A picking robot hangs in a welded frame, and this is one of its four corner posts. Heights are from the floor; +x runs along the cell's short side, +y along its long side, both into the cell.

- It stands on a foot 19.05 thick and carries a cap 31.75 thick; the top of the cap is at 2100.
- Square beams 100 wide meet its +x face, centred at 2050 and 1065, and its +y face, at 2050 and 70.
- On the −x face: two round bushes of 20 on the middle line, at 780 and 840, and two M6 panel screws at 200 and 690, 25 toward +y.
- On the +y face: M4 cable saddles at 1020, 1420 and 1820, on the middle line and 25 toward +x.
- The robot pushes the top sideways with 65 N; this may move it 0.5 mm at most. Lifting pulls 3.4 kN.
- 150 a year, in a dry hall.

Sway decides this post. With its foot free to tilt and its top held square, 65 N over 2050 mm moves it 0.28 mm if I use 100 × 100 × 6 tube. Strength hardly matters: 3.4 kN on 2180 mm² is under 2 MPa. The 100 mm width also gives the beams flush faces to weld to.

I saw S235 hollow section to 2100 − 19.05 − 31.75 = 2049.2 mm and break the cut edges by 0.3. All holes go through one wall only and are drilled in a jig before welding. The 6 mm wall takes the M6 and M4 threads directly, so the panel and the saddles need no nuts inside a closed tube. The sill's bolts carry more, so their two bushes drop into 20 mm holes and are welded in. The post is powder-coated with the finished frame.

The model, in CadQuery:

```python
"""Near post, upright as in the cell; the origin is on its axis at mid-length, 1043.65 above the floor."""

import cadquery as cq

EDGE_BREAK = 0.3  # on the sawn and cut edges of pieces that are too large to tumble

FRAME_X, FRAME_Y, FRAME_H = 730, 865, 2100  # half length, half width, height
TUBE, TUBE_CORNER = 100, 10
TUBE_WALL = 6
POST_X, POST_Y = FRAME_X - TUBE / 2, FRAME_Y - TUBE / 2
FOOT_T, CAP_T = 19.05, 31.75
POST_LENGTH = FRAME_H - FOOT_T - CAP_T
POST_Z = FOOT_T + POST_LENGTH / 2
WELD_BUSH = (20, 15)  # welded flush into the posts for the sill's bolts
SILL_BOLT_Z = (780, 840)
PANEL_POST_SCREWS = [(-790, z) for z in (200, 690)]
POST_SADDLES = [(x, z) for x in (-680, -655) for z in (1020, 1420, 1820)]  # on the near post: hose, then interlock cable


def wall_holes(plane, origin, points, d):
    return (
        cq.Workplane(plane, origin=origin)
        .pushPoints(points)
        .circle(d / 2)
        .extrude(TUBE_WALL + 1)
    )


bore = (
    cq.Workplane("XY")
    .box(TUBE - 2 * TUBE_WALL, TUBE - 2 * TUBE_WALL, POST_LENGTH)
    .edges("|Z")
    .fillet(TUBE_CORNER - TUBE_WALL)
)
tube = (
    cq.Workplane("XY")
    .box(TUBE, TUBE, POST_LENGTH)
    .edges("|Z")
    .fillet(TUBE_CORNER)
    .cut(bore)
    .faces("<Z or >Z")
    .edges()
    .chamfer(EDGE_BREAK)
)

west, north = (-TUBE / 2, 0, 0), (0, TUBE / 2, 0)
panel_screws = wall_holes("YZ", west, [(y + POST_Y, z - POST_Z) for y, z in PANEL_POST_SCREWS], 6)
sill_bushes = wall_holes("YZ", west, [(0, z - POST_Z) for z in SILL_BOLT_Z], WELD_BUSH[0])
saddle_screws = wall_holes("XZ", north, [(x + POST_X, z - POST_Z) for x, z in POST_SADDLES], 4)

result = tube.cut(panel_screws).cut(sill_bushes).cut(saddle_screws)
```
